- Stores twelve fibre splices and their slack on the flat steel floor of a rack drawer.
- Datum: its centre, on an M5 stud; z = 0 on the floor. Two floor pegs, 4 mm across and 0.6 high, stand at x = ±16.
- Room: 200 x 95 mm.
- The splices sit in two combs, each 30 long, 15.4 wide and 5 high, with six slots at 2.4 pitch. They must press in by hand and stay.
- A flat lid, with two 4 mm pegs 2.5 long at x = ±16, is clamped by a nut on the stud.
- Fibres are 0.9 mm over the buffer, enter at any corner and may not bend below 30 mm radius. Loose coils must not spring up while the lid is off.
- Cable ties 2.5 x 1 mm hold the fibres at the entries.
- -20 to +60 °C.
- 4,000 a year; a mould is allowed.

The 30 mm radius sets the layout. Comb centres lie 28.5 mm each side of the stud, so the innermost slot is 22.5 out. A fibre running 38 mm out on the opposite side turns into it at (38 + 22.5) / 2 = 30.2 mm. Curved inner guides, 30.2 mm outside radius, help to keep the coils from pulling tighter.

The tray is injection-moulded ABS, 155 x 92 x 8 mm, with 1.5 mm walls and 0.5° draft. Slack lies in a track about 7 wide between combs and wall, under six tabs.

Each comb sits between two stops under four snap hooks. Windows in the floor below tabs and hooks let mould posts form them in a straight pull; the steel floor closes them. At the corners, a notch above and an eye below leave a bar of wall for a tie.

A centre boss takes the nut's clamping force. Two sockets take the pegs of floor and lid. Small holes in the long walls need two slides.

The part in CadQuery (millimetres):

```python
"""Cassette."""

import math

import cadquery as cq

PEG_X = 16
CASSETTE_L, CASSETTE_W, CASSETTE_END_W, CASSETTE_H, BULGE_L, WALL = 155, 92, 82, 8, 96, 1.5
ENTRY_W = 11
ENTRY_Y = (CASSETTE_END_W - ENTRY_W) / 2 - WALL
STUD_HOLE = 5.4
SOCKET_D = 4.5
DRAFT, FIT, ROOT_R = 0.5, 0.1, 0.5
LEAN = CASSETTE_H * math.tan(math.radians(DRAFT))  # what the draft takes off a wall at its top
BAR_Z, BAR_H, EYE_L = 4.5, 3, 4  # a cable tie goes round the bar of wall between a notch and the eye under it
EYES = [(21, CASSETTE_W / 2, 6), (59, CASSETTE_END_W / 2, 4), (65, CASSETTE_END_W / 2, 4)]  # x, y and width
NOTCHES = [*EYES, (72, CASSETTE_END_W / 2, 4)]
SMALL_HOLE, SMALL_HOLE_X = 2.2, (35, 45)  # in the long walls and in the lid
KEEPER_T, KEEPER_W, KEEPER_X, SIDE_REACH, END_REACH = 1.2, 6, 40, 7, 12  # tabs that hold the fibre coils down
KEEPERS = [((x, side * ((CASSETTE_W - SIDE_REACH) / 2 - WALL + FIT)), (KEEPER_W, SIDE_REACH)) for x in (-KEEPER_X, KEEPER_X) for side in (-1, 1)]
KEEPERS += [((side * ((CASSETTE_L - END_REACH) / 2 - WALL + FIT), 0), (END_REACH, KEEPER_W)) for side in (-1, 1)]
CURVE_X, CURVES = 31, [(42, 15, 39), (42, -39, -15), (29.5, -20, 20)]  # radius and angles of the guides that keep the coils over R30
SLOTS, SLOT_PITCH, COMB_RIB, COMB_L, COMB_H, COMB_Y = 6, 2.4, 1, 30, 5, 28.5
COMB_BAR = 4
COMB_BASE = 1.2
COMB_W = SLOTS * SLOT_PITCH + COMB_RIB
HOOK_W, HOOK_T, BARB, HOOK_WINDOW, STOP_L = 4, 1.1, 0.45, 2, 9
HOOK_PITCH, BARB_Z = COMB_L - COMB_BAR, COMB_H + 2 * FIT
ON_FLOOR = (True, True, False)


def quadrants(x, y):
    return [(i * x, j * y) for i in (-1, 1) for j in (-1, 1)]


def cassette_block(length, inset, height):
    """The bulged outline, inset all round, as a block that narrows upwards."""
    y, end = CASSETTE_W / 2 - inset, CASSETTE_END_W / 2 - inset
    x = BULGE_L / 2 - inset * math.tan(math.radians(22.5))
    slope = 2 * (y - end)
    bulge = (
        cq.Workplane()
        .polyline([
            (x + slope, y - slope), (x, y), (-x, y), (-x - slope, y - slope),
            (-x - slope, slope - y), (-x, -y), (x, -y), (x + slope, slope - y),
        ])
        .close()
        .extrude(height, taper=DRAFT)
    )
    return cq.Workplane().rect(length - 2 * inset, 2 * end).extrude(height, taper=DRAFT).union(bulge)


def curved_guide(radius, start, end):
    """A drafted wall along an arc, with round ends."""
    foot, top = WALL / 2, WALL / 2 - LEAN
    guide = (
        cq.Workplane("XZ")
        .polyline([(radius - foot, 0), (radius + foot, 0), (radius + top, CASSETTE_H), (radius - top, CASSETTE_H)])
        .close()
        .revolve(end - start, (0, 0, 0), (0, 1, 0))
        .rotate((0, 0, 0), (0, 0, 1), start)
    )
    for side, angle in ((-1, start), (1, end)):
        round_end = (
            cq.Workplane("XZ")
            .polyline([(radius, 0), (radius + side * foot, 0), (radius + side * top, CASSETTE_H), (radius, CASSETTE_H)])
            .close()
            .revolve(180, (radius, 0, 0), (radius, 1, 0))
            .rotate((0, 0, 0), (0, 0, 1), angle)
        )
        guide = guide.union(round_end)
    return guide


def cassette_windows():
    """The room under each keeper, hook and tie bar, open through the floor."""
    hook_y = (COMB_W + 4 * FIT - HOOK_WINDOW) / 2
    windows = (
        cq.Workplane()
        .pushPoints(quadrants(HOOK_PITCH / 2, COMB_Y - hook_y) + quadrants(HOOK_PITCH / 2, COMB_Y + hook_y))
        .rect(HOOK_W + 1, HOOK_WINDOW)
        .extrude(WALL + BARB_Z, taper=DRAFT)
    )
    for centre, (length, width) in KEEPERS:
        windows = windows.union(
            cq.Workplane()
            .pushPoints([centre])
            .rect(length + 2 * FIT, width + 2 * FIT)
            .extrude(CASSETTE_H - KEEPER_T, taper=DRAFT)
        )
    for x, y, width in EYES:
        windows = windows.union(
            cq.Workplane()
            .pushPoints(quadrants(x, y - EYE_L / 2 + FIT))
            .rect(width, EYE_L)
            .extrude(BAR_Z - BAR_H / 2, taper=DRAFT)
        )
    return windows


# Wall with a fibre entry at each corner, and curved guides
end_walls = (
    cq.Workplane()
    .pushPoints([(side * (CASSETTE_L / 2 + 3 * WALL), 0) for side in (-1, 1)])
    .rect(8 * WALL, 2 * ENTRY_Y - ENTRY_W)
    .extrude(CASSETTE_H, taper=DRAFT)
)
room = (
    cassette_block(CASSETTE_L + 6 * WALL, WALL - LEAN, CASSETTE_H - WALL)
    .rotate((0, 0, 0), (1, 0, 0), 180)
    .translate((0, 0, CASSETTE_H))
    .cut(end_walls)
)
cassette = cassette_block(CASSETTE_L, 0, CASSETTE_H).cut(room)
for turn in (0, 180):
    for radius, start, end in CURVES:
        guide = curved_guide(radius, start, end).translate((CURVE_X, 0, 0))
        cassette = cassette.union(guide.rotate((0, 0, 0), (0, 0, 1), turn))

# Three bosses, with holes for the stud and for the pegs of floor and lid
for x, diameter in ((0, STUD_HOLE), (-PEG_X, SOCKET_D), (PEG_X, SOCKET_D)):
    hole_r, boss_r = diameter / 2, diameter / 2 + WALL
    cassette = cassette.union(cq.Solid.makeCone(boss_r, boss_r - LEAN, CASSETTE_H, cq.Vector(x, 0, 0)))
    cassette = cassette.cut(cq.Solid.makeCone(hole_r, hole_r + LEAN, CASSETTE_H, cq.Vector(x, 0, 0)))

# Root fillets on the floor, except along the end walls
root_x = CASSETTE_L / 2 - WALL - FIT
cassette = cassette.edges(
    cq.selectors.BoxSelector((-root_x, -CASSETTE_W, WALL - FIT), (root_x, CASSETTE_W, WALL + FIT))
).fillet(ROOT_R)

# Tie notches, which the lid closes, and the small holes in the long walls
for x, y, width in NOTCHES:
    cassette = cassette.cut(
        cq.Workplane(origin=(0, 0, BAR_Z + BAR_H / 2))
        .pushPoints(quadrants(x, y))
        .box(width, 2 * EYE_L, CASSETTE_H, centered=ON_FLOOR)
    )
cassette = cassette.cut(
    cq.Workplane("XZ", origin=(0, CASSETTE_W, 0))
    .pushPoints([(side * x, BAR_Z) for x in SMALL_HOLE_X for side in (-1, 1)])
    .circle(SMALL_HOLE / 2)
    .extrude(2 * CASSETTE_W)
)

# Seats of the combs: two end stops and four snap hooks each
cassette = cassette.union(
    cq.Workplane(origin=(0, 0, WALL))
    .rarray(COMB_L + KEEPER_T + 2 * FIT, 2 * COMB_Y, 2, 2)
    .box(KEEPER_T, STOP_L, COMB_BASE, centered=ON_FLOOR)
)
y, top = COMB_W / 2 + FIT, CASSETTE_H - WALL - FIT
hooks = (
    cq.Workplane("YZ", origin=(-HOOK_W / 2, 0, 0))
    .polyline([
        (y, 0), (y + HOOK_T + ROOT_R, 0), (y + HOOK_T + FIT, ROOT_R), (y + HOOK_T, top), (y + 0.3, top),
        (y - BARB, BARB_Z + 0.2), (y - BARB, BARB_Z), (y, BARB_Z),
    ])
    .close()
    .extrude(HOOK_W)
    .mirror("XZ", union=True)
)
for hook_x, hook_y in quadrants(HOOK_PITCH / 2, COMB_Y):
    cassette = cassette.union(hooks.translate((hook_x, hook_y, WALL)))
for centre, size in KEEPERS:
    cassette = cassette.union(
        cq.Workplane(origin=(*centre, CASSETTE_H - KEEPER_T)).box(*size, KEEPER_T, centered=ON_FLOOR)
    )
cassette = cassette.cut(cassette_windows())

result = cassette
```
